The two blades of a small drone rotor pivot freely on bosses of the motor. This cap keeps them there. Datum: motor axis, with z 0 at the top of the bosses.

- Bosses: two, 3 mm across, at x ±5.5, tapped M1.6. Screw heads are 3.2 mm.
- Blade roots: 7.4 mm discs around the bosses, their tops just below z 0. From 6 mm outside its pivot, a blade rises above z 0.
- Blades must swing at least 80° from straight out, for stowing.
- Speed up to 14,500 rpm, so it must balance about the axis.
- Lift: up to 0.6 N from each blade, upward, about 35 mm outside its pivot.
- Centrifugal pull: about 30 N outward from each blade, about 1.4 mm above the top of its root. The boss takes the pull, but not its tipping.
- Changed by users along with the blades, using a small screwdriver.
- 400,000 a year.

At 14,500 rpm the cap should be light and symmetrical. The lift is only 0.6 N a side, but lift and centrifugal pull also tip the blade root, which then bears on the cap near its rim. The pull tips the blade down with 30 x 1.4 = 42 N mm, the lift tips it up with 0.6 x 35 = 21 N mm, so the worst case is the pull without lift. The root bears on cap and motor at points about 6.4 mm apart, which makes 42 / 6.4 = 6.6 N on the cap. At 3.2 mm from the screw this bends the plate with 21 N mm at most. Across the screw hole the plate is 6.2 mm wide and 1 mm thick: 21 / (6.2 x 1² / 6) = 20 MPa, half the yield strength of ABS, about 40 MPa. A 1 mm ABS plate is enough, injection moulded with both halves alike.

The plate is 19 x 8 mm with round ends. Each end reaches 4 mm from its pivot: 0.3 mm beyond the blade root, which is thus fully covered, and well short of the 6 mm where the blade rises. The plate rests on the bosses, not on the roots, so tightening the screws does not clamp the blades.

The middle widens to a 10.4 mm disc. On it stands a dome, 6.4 mm across and 1.9 mm high, hollowed from below to save mass and keep the wall even. It leaves 0.7 mm beside each screw head. The screw holes are 1.8 mm.

The part in build123d (millimetres):

```python
"""Hub cap."""

import math
from build123d import *

WALL = 1
PIN_DRAFT = 0.6  # degrees, where a call of pin gives no draft; both calls here give their own
BLADE_PIVOT = 5.5
HUB_CAP, HUB_DOME = (19, 8), (6.4, 1.9)
CUT = Mode.SUBTRACT


def tan(degrees):
    return math.tan(math.radians(degrees))


def pin(x, y, start, end, d, draft=PIN_DRAFT, plane=Plane.XY):
    """A round boss or core pin, d across where it starts."""
    base = Plane(plane.from_local_coords((x, y, start)), z_dir=plane.z_dir * (end - start))
    height = abs(end - start)
    return Solid.make_cone(d / 2, d / 2 - height * tan(draft), height, base) if draft else Solid.make_cylinder(d / 2, height, base)


with BuildPart() as cap:
    with BuildSketch():
        SlotOverall(*HUB_CAP)
        Circle(HUB_CAP[1] / 2 + 1.2)
        with GridLocations(2 * BLADE_PIVOT, 0, 2, 1):
            Circle(0.9, mode=CUT)
    extrude(amount=WALL)
    add(pin(0, 0, WALL, WALL + HUB_DOME[1], HUB_DOME[0], 15))
    fillet(cap.edges().sort_by(Axis.Z)[-1], 1.2)
    add(pin(0, 0, 0, HUB_DOME[1], HUB_DOME[0] - 1.7, 20), mode=CUT)

result = cap.part
```
